Please design the long upright wall in each outer prong of a pallet robot's chassis. It backs the track on which the mast rolls. We need 400 a year.

Lengths are from the chassis centre, heights from the hall floor.
- End plates: inner faces at ±738 mm.
- Prong floor: 15 mm plate, top at 45 mm.
- Track: a channel, 120 to 220 mm high, fixed along the wall's inner face.
- A toothed rack hangs behind the channel from 200 mm upward; stay clear of it.
- A hollow cross beam butts on the inner face near the rear. Its cavity spans 646 to 730 mm, and 38 to 102 mm high. Cables pass from it through the wall at 700 mm, 66 mm high.
- Switches with 17 mm nuts sit in the channel's back at ±610 mm, 185 mm high, and are tightened from the wall's side.

One roller brings 4.5 kN anywhere along the track. Casters support the prong at ±600 mm. Indoor use.

The wall has to be a stiff beam between the casters, and let cables and a socket through.

I cut it by laser from 20 mm S355, so that every opening comes with the outline. It runs the full 1,476 mm between the end plates and from 45 to 194 mm high, which leaves 6 mm under the rack. With the roller at mid-span the moment is 4.5 × 1.2 / 4 = 1.35 kN·m. On 20 × 149² / 6 = 74,000 mm³ that is 18 MPa, without counting the channel or the floor.

Three tabs, 60 mm wide and 15 mm deep, drop into the floor plate and locate the wall for welding. A notch from 668 to 724 mm, up to 102 mm high, opens into the beam's cavity for the cables; its upper corners have a 12 mm radius. At ±610 mm, notches 30 mm wide and 24 mm deep in the top edge give a socket room round the switch nuts.

The part in OpenSCAD (millimetres):

```openscad
// Prong wall.

$fn = 96;

SIDES = [-1, 1];  // front, rear
HALF = 750;
GROUND = 30;
DECK = 225;
LID = 5;
PLATE = 12;
FLOOR_T = 15;
FRAME_TOP = DECK - LID;
FLOOR_TOP = GROUND + FLOOR_T;
INSIDE = HALF - PLATE;
CH_H = 100;
RAIL_Z = FRAME_TOP - CH_H / 2;
WALL_T = 20;
WALL_TOP = 194;
WALL_TABS = [-400, 0, 400];  // they locate each wall in its floor for welding
WALL_TAB = 60;
BEAM_H = 80;
BEAM_T = 8;
RISER = [700, 460];
REACH = 1300;
SWITCH_ASIDE = 15;
SWITCH_ROOM = 30;
REACH_SWITCH = [REACH / 2 - 40, RAIL_Z + SWITCH_ASIDE];  // 40 before each end of the mast's travel, and above the track's middle

a = RISER[0] - 32;
b = RISER[0] + 24;
top = GROUND + BEAM_H - BEAM_T;
notch_r = 12;
eps = 0.01;

// Opening in the wall's lower edge, rounded at its top corners
module notch() {
    hull() {
        for (x = [a + notch_r, b - notch_r])
            translate([x, top - notch_r]) circle(r = notch_r);
        translate([a, FLOOR_TOP - eps]) square([b - a, eps]);
    }
}

// Upright slot, centred on the wall's top edge
module switch_slot() {
    hull()
        for (s = SIDES)
            translate([0, s * (WALL_TOP - REACH_SWITCH[1])]) circle(d = SWITCH_ROOM);
}

module side() {
    difference() {
        union() {
            translate([-INSIDE, FLOOR_TOP]) square([2 * INSIDE, WALL_TOP - FLOOR_TOP]);
            for (x = WALL_TABS)
                translate([x - WALL_TAB / 2, GROUND]) square([WALL_TAB, FLOOR_T + eps]);
        }
        notch();
        for (s = SIDES)  // room for a socket on the switch's nut
            translate([s * REACH_SWITCH[0], WALL_TOP]) switch_slot();
    }
}

rotate([90, 0, 0])
    linear_extrude(height = WALL_T, center = true)
        side();
```
